Where the direction toggle of a hand screwdriver sits, the housing's seam runs along the middle of a channel floor. A cover is wanted there that hides the seam, can carry the switch markings and spreads the pressure of the toggle's nut over both halves.

All sizes are from the toggle's axis. The channel floor is flat and 12 mm wide. The toggle's threaded bush is 6 mm in diameter and stands 2.5 mm above the floor; its round nut is 8.4 mm wide and 1.8 mm high and needs its full thread. A signal lens, 11.4 mm in diameter, comes through the floor at 13.8 mm toward the tail. Toward the tip the floor is free for 25 mm.

Fingers rub over it all day, indoors. There is no load except the nut. 1,000 a year.

Bush and nut leave 0.7 mm of height at most. I use 0.3 mm aluminium sheet, so that the nut keeps its full thread. The outline is flat, so a laser cuts it without a die.

The plate is 11.6 mm wide. With 0.2 mm on each side, the channel walls keep it straight while the nut is turned. It reaches 20 mm toward the tip, which leaves room for markings, and 9.8 mm toward the tail.

That tail end would run into the lens, so it is cut out on a radius of 6.1 mm, 0.4 mm clear of the lens all round. The 6.2 mm hole passes the bush with 0.1 mm all round. The outer corners are rounded to 0.5 mm.

CAD program (OpenSCAD, mm):

```openscad
// Switch plate.

$fn = 96;

X_TOGGLE = 189.5;
TOGGLE_HOLE = 6.2;
X_LENS = 203.3;
LENS_D = 11.4;
LENS_PLAY = 0.2;
X_PLATE = 169.5;
PLATE_T = 0.3;
PLATE_W = 11.6;
X_PLATE_END = X_LENS - 4;
CORNER_R = 0.5;

// The legend plate in the channel, about the toggle's axis; its end clears the lens.
module switch_plate_outline() {
    difference() {
        translate([(X_PLATE + X_PLATE_END) / 2 - X_TOGGLE, 0])
            offset(r = CORNER_R)
                offset(delta = -CORNER_R)
                    square([X_PLATE_END - X_PLATE, PLATE_W], center = true);
        translate([X_LENS - X_TOGGLE, 0])
            circle(r = LENS_D / 2 + 2 * LENS_PLAY);
        circle(d = TOGGLE_HOLE);
    }
}

linear_extrude(height = PLATE_T)
    switch_plate_outline();
```
